A handling tool hangs from a wrist spindle by this part, and depot fitters take it off there. The spindle's flange is 150 mm across, with a 40 mm spigot 4 mm high on its axis and six M10 threads on a 126 mm circle, in which M10 x 25 screws are to find 13 mm of thread. Below hangs the tool's steel mast, 60 mm wide and 40 mm deep, centred 30 mm behind the axis. A 16 mm conduit comes down the axis. Tool and load weigh 1.6 kN, and tilting and pushing add about 200 N m. One per machine, 60 machines a year.

Mast and spindle don't share an axis, so a plate has to bridge the 30 mm between them. It is laser-cut from S355, to which the mast is welded, and its 150 mm outside matches the spindle's flange.

Twelve millimetres of thickness leave the M10 x 25 screws 13 mm in the spindle. The six holes are 11 mm, and a hole of 40.4 mm fits the spigot, so the spigot and not the screws centres the tool. The conduit passes through the same hole.

One screw lies straight behind the mast. Its head clears the mast's face by 5 mm, so the weld there must stay small. The centre hole also undercuts the middle of the mast's front wall, and the weld is left to the corners and the other three sides.

CAD program (build123d, mm):

```python
"""Tool flange."""

import math
from build123d import *

CLEAR = {4: 4.5, 5: 5.5, 6: 6.6, 8: 9, 10: 11, 12: 13.5, 16: 17.5}
WRIST_FLANGE_D = 150
WRIST_BOLT_R = 63
TOOL_FLANGE_T = 12


def sin(a):
    return math.sin(math.radians(a))


def cos(a):
    return math.cos(math.radians(a))


def swung(point, angle):
    """A point after a turn about the origin, in degrees."""
    return point[0] * cos(angle) - point[1] * sin(angle), point[0] * sin(angle) + point[1] * cos(angle)


UP = (Align.CENTER, Align.CENTER, Align.MIN)
DOWN = (Align.CENTER, Align.CENTER, Align.MAX)
CUT = Mode.SUBTRACT


def ring_of(radius, count, start=0):
    return [swung((radius, 0), start + 360 * k / count) for k in range(count)]


def drill(d, places, depth=None):
    """Plain holes in the piece that is being built, right through unless a depth is given."""
    with Locations(*places):
        if depth:
            Cylinder(d / 2, depth, align=DOWN, mode=CUT)
        else:
            Hole(d / 2)


with BuildPart() as flange:
    Cylinder(WRIST_FLANGE_D / 2, TOOL_FLANGE_T, align=UP)
    drill(40.4, [(0, 0)])
    drill(CLEAR[10], ring_of(WRIST_BOLT_R, 6, 30))

result = flange.part
```
